This shaft passes torque from the first to the second spur stage in a robot's gear case. Measured along it from the inner face of the first taper bearing, the second bearing's inner face is at 63 mm; both have 17 mm bores, are 13.25 mm wide and are backed by hardened rings, 17 × 24 × 1.5 mm. It carries a 92-tooth wheel with a 20 mm bore from 51 to 61.5 mm, and must drive an 81-tooth wheel of module 1.5, profile shift -0.3, from 30 to 50 mm, at 72.75 mm centres. The peak torque is 54 N m at up to 930 rpm, in oil, and 800 are needed a year, two for each robot.

The centres leave 2 × 72.75 / 1.5 - 81 = 16 teeth for the pinion. Its root is only 21 mm across, so a separate pinion on a 17 mm shaft would have 2 mm of wall and no room for a keyway. I cut the teeth into the shaft itself.

Sixteen teeth would be undercut, so they get a profile shift of +0.3, which matches the wheel's -0.3. They are 22 mm long and overlap the 20 mm wheel by 1 mm at each end. The neck beside them is 20.8 mm, just under the root, so the hob runs out freely.

The driven wheel is pressed onto a 20.04 mm seat against the end of the teeth, with a 10 mm key. With the 3.5 mm deep keyway taken off, torsion there is 16 × 54,000 / (π × 16.5³) = 61 MPa. The shaft is turned and hobbed in 16MnCr5 and case-hardened for the 4.5 kN tooth force; the journals and the seat are then ground.

The part in CadQuery (millimetres):

```python
"""First pinion shaft, along z. The inner face of the first taper bearing lies at z = 43, that of the second at z = 106."""

import math
import cadquery as cq

TIGHT = 0.04
CONE_FIT = 0.01
MODULE, TEETH = 1.5, 16
SHIFT = 0.3  # profile shift in modules
TAPER_BEARING = (17, 40, 13.25)
SUPPORT_RING = (17, 24, 1.5)
W_FLOOR = 43
W_CEILING = 106
W_SECOND_WHEEL = (73, 93)
W_FIRST_WHEEL = (94, 104.5)
FIRST_SEAT = 20
KEY_WIDTH, KEY_DEPTH, KEY_LENGTH = 6, 3.5, 10  # DIN 6885 section, depth in the shaft
BACKLASH = 0.08
THINNING = BACKLASH / 2
FIRST_TEETH = (W_SECOND_WHEEL[0] - 1, W_FIRST_WHEEL[0])
FIRST_NECK = 20.8


def polar(radius, angle):
    return (radius * math.cos(math.radians(angle)), radius * math.sin(math.radians(angle)))


def tooth_gaps(module, teeth, low, high):
    """All that lies outside 20 degree involute teeth, the first of them on +x."""
    pitch, pressure = module * teeth / 2, math.radians(20)
    base, root, top = pitch * math.cos(pressure), pitch + (SHIFT - 1.25) * module, pitch + (SHIFT + 1.1) * module
    radii = [base + (top - base) * (k / 5) ** 1.5 for k in range(6)]

    def half(radius):
        roll = math.acos(min(base / radius, 1))
        return math.degrees((math.pi / 2 + 2 * SHIFT * math.tan(pressure) - THINNING / module) / teeth + math.tan(pressure) - pressure - math.tan(roll) + roll)

    gaps = cq.Workplane("XY", origin=(0, 0, low)).circle(top + 1)
    for k in range(teeth):
        middle = k * 360 / teeth
        rising = [polar(r, middle - half(r)) for r in radii]
        falling = [polar(r, middle + half(r)) for r in reversed(radii)]
        foot = polar(root, middle - half(base))
        gaps = gaps.lineTo(*foot) if k else gaps.moveTo(*foot)
        gaps = (
            gaps.lineTo(*rising[0])
            .spline(rising[1:], includeCurrent=True)
            .lineTo(*falling[0])
            .spline(falling[1:], includeCurrent=True)
            .lineTo(*polar(root, middle + half(base)))
        )
    return gaps.close().extrude(high - low)


journal = (TAPER_BEARING[0] + CONE_FIT) / 2
neck = FIRST_NECK / 2
tip = MODULE * (TEETH / 2 + 1 + SHIFT)
seat = (FIRST_SEAT + TIGHT) / 2
bottom, top = W_FLOOR - 12, W_CEILING + 12
low, high = FIRST_TEETH
seat_end = W_FIRST_WHEEL[1]
END_CHAMFER, CHAMFER = 0.8, 0.5

# The half section of the shaft's body, with a journal at each end
FIRST_SHAFT = [
    (0, bottom),
    (journal - END_CHAMFER, bottom),
    (journal, bottom + END_CHAMFER),
    (journal, W_FLOOR + SUPPORT_RING[2]),
    (neck, W_FLOOR + SUPPORT_RING[2]),
    (neck, low),
    (tip - CHAMFER, low),
    (tip, low + CHAMFER),
    (tip, high - CHAMFER),
    (tip - CHAMFER, high),
    (seat, high),
    (seat, seat_end - CHAMFER),
    (seat - CHAMFER, seat_end),
    (journal, seat_end),
    (journal, top - END_CHAMFER),
    (journal - END_CHAMFER, top),
    (0, top),
]

shaft = cq.Workplane("XZ").polyline(FIRST_SHAFT).close().revolve(360, (0, 0, 0), (0, 1, 0))
shaft = shaft.cut(tooth_gaps(MODULE, TEETH, *FIRST_TEETH))

keyseat = (
    cq.Workplane("YZ", origin=(FIRST_SEAT / 2 - KEY_DEPTH, 0, sum(W_FIRST_WHEEL) / 2))
    .slot2D(KEY_LENGTH, KEY_WIDTH, 90)
    .extrude(KEY_DEPTH + 1)
)

result = shaft.cut(keyseat)
```
